- Replaceable cylinder wall for an oil-free vacuum pump with a 50 mm bore. 40,000 a year, two per pump.
- Depths in mm from the top face of the frame that holds it.
- Frame: seat 57 across at depth 10.5, then a 53 hole.
- Crankcase: 53 bore from depth 18.5 to 23; it centres the sleeve.
- Valve plate on top: it must clamp the sleeve on the frame's seat. An O-ring in the plate, in a groove from 50.45 to 55.95 diameter at its mouth, seals on the sleeve.
- Piston seal: filled PTFE, 50.6 across its lip when free. The lip's edge travels between depths 7.5 and 20.5, tilt included, at a mean 0.56 m/s, without oil.
- Service: a technician lifts the sleeve out and lowers a new one over the piston seal.
- Up to 90 kPa vacuum inside; fan air outside; traces of solvent vapour.

A dry PTFE lip needs a hard, smooth bore, and its friction heat has to get out. I turn the sleeve from 6061-T6 tube, hone the bore and hard-anodise it. Aluminium carries the heat to the fan air.

The collar is 10.55 mm long on a seat 10.5 mm deep, so it stands 0.05 mm proud and the plate clamps it. At 56 mm diameter and centred, it just covers the whole O-ring groove, which ends at 55.95 mm.

Below the collar the outside is 52.85 mm. That gives 0.15 mm of play in the crankcase, so the sleeve lifts out by hand. The wall there is 1.43 mm; vacuum loads it with only 0.09 × 26.4 / 1.43 = 1.7 MPa.

The sleeve is 22 mm long. Its straight bore ends about 0.4 mm below the lip's lowest point. The last millimetre flares to 51 mm, wider than the free lip, so the sleeve goes down over the seal without catching it.

The model, in FreeCAD:

```python
"""Sleeve. Its top face lies on z = 0."""

import FreeCAD as App
import Part
from FreeCAD import Vector

BORE = 50
FRAME_H = 18.5
LEDGE = 8
SLEEVE_D, SLEEVE_SPIGOT, SLEEVE_L, SLEEVE_PLAY = 56, 53, 22, 0.15
NIP = 0.05  # the sleeve stands proud of its frame, so that the plate clamps it
SLEEVE_COLLAR = FRAME_H - LEDGE + NIP


def turned(*points):
    """Revolves the section (r, z) about Z."""
    corners = [Vector(r, 0, z) for r, z in points]
    section = Part.Face(Part.makePolygon(corners + corners[:1]))
    return section.revolve(Vector(0, 0, 0), Vector(0, 0, 1), 360)


bore, spigot, shoulder = BORE / 2, (SLEEVE_SPIGOT - SLEEVE_PLAY) / 2, -SLEEVE_COLLAR
sleeve = turned((bore, 0), (bore, 1 - SLEEVE_L), (bore + 0.5, -SLEEVE_L), (spigot, -SLEEVE_L), (spigot, shoulder), (SLEEVE_D / 2, shoulder), (SLEEVE_D / 2, 0))

result = sleeve
Part.show(result)
```
